The part closes the front of a mains energy meter that sits behind a distribution box's cover sheet. x and y from the rail's middle, z from the meter's back, in mm.

- Box: sheet slot 46 high, sheet's back at z = 50, door at z = 75.
- Housing behind: 36 × 79, ending at z = 30, with a lip 33.9 × 76.4 up to z = 35. A barb at each end, in a recess 11.4 wide and 1.3 deep, has its catch face at z = 21, is 4.5 wide and reaches y = ±39.1.
- Terminal screws at (±10.5, ±32): heads 8 across, top at z = 36.5, turned by a 6 mm driver; they must not fall out. Each opening takes a 7.7 mm plug, prised out with a 3 mm blade.
- Loose until closed: current bars (top z = 21, in slots 6.1 wide at (±10.5, ±25.55)), lower board (31.5 × 49.5, top z = 30.1), upper board (31.8 × 40.8, face z = 55.2).
- Display glass 30.5 × 24 at y = 5.5, front z = 61.2, live pins on its lower edge, view 27 × 17.6 at y = 6.8; lamp 3 across at (-2.3, -12.7); clear pane 31.8 × 39.3 × 1.5 over both, with a printed film 30 × 37.4 × 0.2 behind it.
- 50 N tug forward. 200,000 a year.

Everything loose inside has to be held by closing one part, without screws. I mould it in PC-ABS V0, tough enough for snap arms.

The side profile is stepped: shoulders at z = 42 under the sheet, and a nose 44.5 high at the front, 44.9 at its foot with draft. The front is at z = 65.

- **Snaps:** two loops 13 long and 1.15 thick bend 0.7 over the barbs, at 9.2 from their root: about 1.4 % strain.
- **Wells:** 6.4 bores pass the driver but not the 8 mm heads. Recessed seats take the plugs, with a notch for the blade.
- **Fins:** these reach down the slots to 0.2 above the bars. Ribs beside them hold the lower board, and four seats stop the upper one from unplugging.
- **Front:** a 1.2 panel covers the display's live edge. The pane sits in a recess with a 0.8 land all round for welding.

Most walls are 1.5. Only the loops' eyes need slides.

CAD program (FreeCAD, mm):

```python
"""Cover."""

import math
import FreeCAD as App
import Part
from FreeCAD import Vector

SIDES = (-1, 1)
DRAFT = 0.5
SLOPE = math.tan(math.radians(DRAFT))
PLAY, FIT = 0.2, 0.15  # a side, where pieces slide and where they are only located
RIB = 1.0
WIDTH, HEIGHT, DEPTH = 36, 79, 65
SEAM, SHOULDER = 30, 42
NOSE_H = 44.5  # DIN 43880, for a 46 mm cover window
CORNER_R = 1.0
EDGE_R = 0.8
COVE_R = 0.4
COVER_WALL = 1.5
SKIRT, END_SKIRT, LIP_H = 0.9, 1.15, 5  # the lapped seam gives 6.9 of creepage
RIM = SEAM + LIP_H
SNAP_W, SNAP_L, SNAP_Z = 11, 13, 21  # loops of the cover, top and bottom
BARB_W = 4.5
BARB_L = 2.5
POLE_X, POLE_Y = 10.5, 32
POLES = [(sx * POLE_X, sy * POLE_Y) for sy in (1, -1) for sx in SIDES]
BAR_Z = 19
BAR_T = 2
TONGUE_W = 5.6
CAGE_L = 9.5
CAGE_IN = 0.75  # from the screw's axis, out of a finger's reach
CAGE_Y = POLE_Y - CAGE_IN
POCKET_L = CAGE_L + 0.9
PARTITION_Y = CAGE_Y - POCKET_L / 2 - RIB / 2
WELL_D, WELL_BOSS, WELL_Z = 6.4, 8.8, 39  # passes a 6 mm screwdriver
PLUG_D = 7.7
PLUG_SUNK = 0.8
PLUG_TIP = 4.7
PLUG_TIP_R = 0.4
PRY_W, PRY_L, PRY_D = 3.4, 6, 1.5  # lets a 3 mm blade under the tab
WINDOW_W = 32
WINDOW_H = 39.5
BOND = 0.1
PLATE_Z, PLATE_W, PLATE_H, PLATE_T = 63, 30, 37.4, 0.2  # leaves the window a land of 0.8 all round
PANEL_T = 1.2  # covers the glass's rim and its live pins: 8 of creepage to the front
PANEL_Z = PLATE_Z - PANEL_T
VIEW_W, VIEW_H, VIEW_Y = 27, 17.6, 6.8
LAMP_AT, LAMP_HOLE = (-2.3, -12.7), 3.6
FILM = 0.1
LCD_T = 2.8
STACK_GAP = 0.5  # the cover shuts over the highest stack of boards
LCD_Z = PANEL_Z - STACK_GAP - BOND - LCD_T
LIGHT_T = 3
BOARD_T = 1.6
CONTROL_H = 40.8
CONTROL_FACE = LCD_Z - LIGHT_T - 2 * FILM
CONTROL_Z = CONTROL_FACE - BOARD_T
KEEPER_L = 2.2
SEAT_X = 9.8
SEAT_L = 2.2
SOCKET_H = 8.5
STACK_H = 15
POWER_Z = CONTROL_Z - STACK_H - SOCKET_H - BOARD_T


def drafted(w, h, z0, z1, places=((0, 0),), r=0, end_r=0, slope=SLOPE):
    """Pads or pockets of w x h at z0 that narrow by the draft toward z1."""
    length = abs(z1 - z0)
    inset = length * slope
    # a wedge narrows along y, so it is stood up
    pad = Part.makeWedge(-w / 2, 0, -h / 2, -h / 2 + inset, -w / 2 + inset,
                         w / 2, length, h / 2, h / 2 - inset, w / 2 - inset)
    pad.rotate(Vector(0, 0, 0), Vector(1, 0, 0), 90)
    if r:
        pad = pad.makeFillet(r, [e for e in pad.Edges if e.BoundBox.ZLength > length / 2])
    if end_r:
        pad = pad.makeFillet(end_r, [e for e in pad.Edges if e.CenterOfMass.z > length - 0.01])
    if z1 < z0:
        pad.rotate(Vector(0, 0, 0), Vector(1, 0, 0), 180)
    return [pad.translated(Vector(x, y, z0)) for x, y in places]


def block(w, h, t, x, y, z):
    """A box centred on x, y that stands on z."""
    return Part.makeBox(w, h, t, Vector(x - w / 2, y - h / 2, z))


def corners(x, y):
    return [(sx * x, sy * y) for sx in SIDES for sy in SIDES]


def plug_outline(grow=0):
    """A disc with a pointed tab to prise it out by."""
    radius = PLUG_D / 2 + grow
    tip = PLUG_TIP + 1.5 * grow
    tip_r = PLUG_TIP_R + grow
    a = (tip - math.sqrt(2 * radius**2 - tip**2)) / 2  # where the tab's flanks meet the disc
    b = tip_r / math.sqrt(2)  # where they meet the rounded tip
    disc_right, disc_left = Vector(a, a - tip, 0), Vector(-a, a - tip, 0)
    tip_right, tip_left = Vector(b, b - tip, 0), Vector(-b, b - tip, 0)
    tip_end = Vector(0, tip_r * (math.sqrt(2) - 1) - tip, 0)
    return Part.Face(Part.Wire([
        Part.Arc(disc_right, Vector(0, radius, 0), disc_left).toShape(),
        Part.LineSegment(disc_left, tip_left).toShape(),
        Part.Arc(tip_left, tip_end, tip_right).toShape(),
        Part.LineSegment(tip_right, disc_right).toShape(),
    ]))


roof = SHOULDER - COVER_WALL
inner_w, nose_inner = WIDTH - 2 * COVER_WALL, NOSE_H - 2 * COVER_WALL

# stepped side profile, drafted flanks, rounded edges
half = [
    (HEIGHT / 2, SEAM),
    (HEIGHT / 2 - (SHOULDER - SEAM) * SLOPE, SHOULDER),
    (NOSE_H / 2 + (DEPTH - SHOULDER) * SLOPE, SHOULDER),
    (NOSE_H / 2, DEPTH),
]
points = [Vector(-WIDTH, y, z) for y, z in half + [(-y, z) for y, z in reversed(half)]]
profile = Part.Face(Part.makePolygon(points + points[:1]))
cover = profile.extrude(Vector(2 * WIDTH, 0, 0))
long_edges = [e for e in cover.Edges if e.BoundBox.XLength > WIDTH]
cover = cover.makeFillet(CORNER_R, [
    e for e in long_edges
    if e.CenterOfMass.z > DEPTH - 0.01
    or (e.CenterOfMass.z > SEAM + 1 and abs(e.CenterOfMass.y) > NOSE_H / 2 + 1)
])
coves = [
    e for e in cover.Edges
    if e.BoundBox.XLength > WIDTH
    and abs(e.CenterOfMass.z - SHOULDER) < 0.01
    and abs(e.CenterOfMass.y) < NOSE_H / 2 + 1
]
cover = cover.makeFillet(COVE_R, coves)
cover = cover.common(drafted(WIDTH, 2 * HEIGHT, SEAM, DEPTH + 1)[0]).removeSplitter()
flanks = sorted(cover.Faces, key=lambda f: f.CenterOfMass.x)
cover = cover.makeFillet(EDGE_R, [
    e for f in (flanks[0], flanks[-1]) for e in f.Edges if e.CenterOfMass.z > SEAM + 1
])

# hollow, with a rebate for the base's lip
cover = cover.cut(drafted(inner_w, HEIGHT - 2 * COVER_WALL, SEAM, roof, r=EDGE_R, end_r=COVE_R))
cover = cover.cut(drafted(inner_w, nose_inner + 2 * (DEPTH - SEAM) * SLOPE, SEAM, PANEL_Z, r=EDGE_R, end_r=COVE_R))
cover = cover.removeSplitter()
cover = cover.cut(drafted(WIDTH - 2 * SKIRT, HEIGHT - 2 * END_SKIRT, SEAM, RIM + PLAY, r=COVE_R))

# seats for window and rating plate; openings for display and lamp
cover = cover.cut(block(WINDOW_W, WINDOW_H, DEPTH - PLATE_Z - PLATE_T, 0, 0, PLATE_Z + PLATE_T))
cover = cover.cut(block(PLATE_W + 2 * BOND, PLATE_H + 2 * BOND, DEPTH - PLATE_Z, 0, 0, PLATE_Z))
cover = cover.cut([
    block(VIEW_W + 4 * PLAY, VIEW_H + 2 * PLAY, PANEL_T, 0, VIEW_Y, PANEL_Z),
    Part.makeCylinder(LAMP_HOLE / 2 + PLAY, PANEL_T, Vector(*LAMP_AT, PANEL_Z)),
])

# a lead-in for the controller board, and seats that keep it plugged in
cover = cover.cut(drafted(inner_w - 2 * PLAY, nose_inner + 2 * COVER_WALL, roof, SHOULDER, slope=1))
cover = cover.removeSplitter()
cover = cover.fuse(drafted(RIB, SEAT_L, PANEL_Z, CONTROL_FACE + STACK_GAP, corners(SEAT_X, CONTROL_H / 2)))
cover = cover.removeSplitter()

# screw wells, whose ends keep the screws captive, with seats and prising notches for the plugs
notches = [(x, y - PRY_L / 2) for x, y in POLES]
cover = cover.fuse(drafted(PRY_W + 2 * RIB, PRY_L + 2 * RIB, roof, SHOULDER - PRY_D - RIB, notches))
cover = cover.removeSplitter()
cover = cover.fuse([
    Part.makeCone(WELL_BOSS / 2, (WELL_BOSS + PLAY) / 2, roof - WELL_Z, Vector(x, y, WELL_Z))
    for x, y in POLES
])
cover = cover.removeSplitter()
cover = cover.cut([Part.makeCylinder(WELL_D / 2, DEPTH - SEAM, Vector(x, y, SEAM)) for x, y in POLES])
plug_seat = plug_outline(BOND).extrude(Vector(0, 0, PLUG_SUNK))
cover = cover.cut([plug_seat.translated(Vector(x, y, SHOULDER - PLUG_SUNK)) for x, y in POLES])
cover = cover.cut(drafted(PRY_W, PRY_L, SHOULDER, SHOULDER - PRY_D, notches, COVE_R))

# fins keep the bars down in their slots, and their ribs the power board
cover = cover.fuse(drafted(TONGUE_W, RIB + 2 * FIT, roof, BAR_Z + BAR_T + PLAY, corners(POLE_X, PARTITION_Y)))
cover = cover.removeSplitter()
cover = cover.fuse(drafted(RIB + FIT, KEEPER_L, roof, POWER_Z + BOARD_T + PLAY, corners(POLE_X, PARTITION_Y - KEEPER_L / 2)))
cover = cover.removeSplitter()

# loops that snap over the base's barbs
loops = [(0, s * (HEIGHT - END_SKIRT) / 2) for s in SIDES]
cover = cover.fuse(drafted(SNAP_W, END_SKIRT, SEAM, SEAM - SNAP_L, loops))
cover = cover.removeSplitter()
cover = cover.cut([
    block(BARB_W + 2 * PLAY, 2 * END_SKIRT, BARB_L + 2 * PLAY, x, y, SNAP_Z - PLAY)
    for x, y in loops
])

result = cover.removeSplitter()
Part.show(result)
```
